- Carries the nose of a robot vacuum on hard floors that it must not mark, while the caster swivels through every turn.
- It runs on a fixed 3 mm steel axle, 12 mm above the floor and 10 mm off the swivel axis.
- The pocket round it is 25.4 mm wide at the axle. Its roof is 25 mm above the floor.
- The pocket's rear wall is curved: 12.7 mm from the axle in the middle, 9.7 at the sides.
- Load: 8 N down and up to 11 N of push at a sill. Speed: 0.35 m/s.
- Hair and grit get in; the owner takes roller and axle out to clean them.
- Yearly need: 100,000.

With the axle 12 mm up, the middle has to be 24 mm across. I make the roller a barrel that falls to 18 mm at its ends. It touches the floor near its middle, so it scrubs less when the caster swivels, and it follows the pocket's curved wall.

PA6 runs dry on steel and resists wear. The 3.2 mm bore is straight over 14 mm, so 8 N gives only 8 / (3 × 14) = 0.2 MPa; it widens slightly toward both ends. The hub stands 0.4 mm proud at each end, 24.8 long in all, so that the small hub rubs on the pocket and not the rim.

It is injection moulded and cored from both ends, down to a 2 mm web. Straight cores leave the rim about 4 mm thick in the middle, against 0.9 at its ends. Sink marks there are the price, to be checked on first mouldings.

The model, in build123d:

```python
"""Caster roller."""

from build123d import *

ROLLER_D = 24
ROLLER_END_D = 18
ROLLER_L = 24
ROLLER_AXLE = 3

end, hub = ROLLER_L / 2, ROLLER_AXLE / 2 + 1.8
with BuildPart() as roller:
    with BuildSketch(Plane.XZ):
        with BuildLine():  # cored from both ends
            ThreePointArc((ROLLER_END_D / 2, -end), (ROLLER_D / 2, 0), (ROLLER_END_D / 2, end))
            for way in (1, -1):
                Polyline([(r, way * z) for r, z in ((ROLLER_END_D / 2, end), (ROLLER_END_D / 2 - 0.9, end), (ROLLER_END_D / 2 - 1.05, 1), (hub + 0.15, 1), (hub, end + 0.4),
                                                    (ROLLER_AXLE / 2 + 0.4, end + 0.4), (ROLLER_AXLE / 2 + 0.17, end + 0.1), (ROLLER_AXLE / 2 + 0.1, 7), (ROLLER_AXLE / 2 + 0.1, 0))])
        make_face()
    revolve(axis=Axis.Z)

result = roller.part
```
